- Job: close the upper opening at the back of a robot's base, and bring the encoder battery and its circuit board out with it for service.
- Datum: the opening's centre, x across, y up. The opening is 100 × 98 mm; a foam seal lies round it in a recess of 108 × 106 mm, 1 mm deep.
- The base has four blind M4 threads at x ±57.5, y ±43. Its flat face is free for x ±66 and from y −56 to 58.
- Battery pack: 58 × 47 mm, 70 g, two M3 screws 70 mm apart on its middle line.
- Board: 86 × 42 mm, four M3 screws on 78 × 34 mm, standing on 5 mm spacers.
- Both hang on the inner side. Nothing may leak through: coolant mist outside, up to 0.1 bar inside, about 115 N.
- Yearly need: 500.

Battery and board share an opening only 98 mm high, so I stack them: the board centred at y 25, the pack at y −23. Together they reach from −46.5 to 46 mm, and pass through with the cover.

The cover is 4 mm mild steel, 128 × 110 mm. That overlaps the seal's recess by 2 mm above and below and by 10 mm at the sides, where the M4 screws stand outside the foam.

Six M3 threads go straight into the sheet. At 4 mm they have eight turns, so no nuts or welded studs are needed. The threads run through, because blind ones would be too short; thread locker on the screws seals them.

The piece is flat and has only round holes, so it is laser cut, tapped in a jig, tumbled and zinc plated.

CAD program (CadQuery, mm):

```python
"""Battery cover."""

import cadquery as cq

BOTH = (1, -1)
CLEARANCE = {3: 3.4, 4: 4.5, 5: 5.5, 6: 6.6, 8: 9, 10: 11}
LAP_SCREW = 7.5
PANEL_W = 128
PANEL_T = 4
PANEL_LAP = 6
WINDOW_W = 100
BATTERY_H = 98
BATTERY_AT = (0, -23)
BATTERY_SCREWS = 70
BOARD_AT = (0, 25)
BATTERY_BOARD_SCREWS = (78, 34)


def corners(size, at=(0, 0)):
    return [(at[0] + u * size[0] / 2, at[1] + v * size[1] / 2) for u, v in ((1, 1), (-1, 1), (-1, -1), (1, -1))]


BATTERY_COVER_SCREWS = corners((WINDOW_W + 2 * LAP_SCREW, BATTERY_H - 2 * PANEL_LAP))
BOARD_HOLES = corners(BATTERY_BOARD_SCREWS, BOARD_AT)
BATTERY_HOLES = [(s * BATTERY_SCREWS / 2, BATTERY_AT[1]) for s in BOTH]

result = (
    cq.Workplane("XY")
    .box(PANEL_W, BATTERY_H + 2 * PANEL_LAP, PANEL_T, centered=(True, True, False))
    .edges("|Z")
    .fillet(6)
    .faces(">Z")
    .workplane(origin=(0, 0, PANEL_T))
    .pushPoints(BATTERY_COVER_SCREWS)
    .hole(CLEARANCE[4])
    # board and battery screws
    .faces(">Z")
    .workplane(origin=(0, 0, PANEL_T))
    .pushPoints(BOARD_HOLES + BATTERY_HOLES)
    .hole(3)
)
```
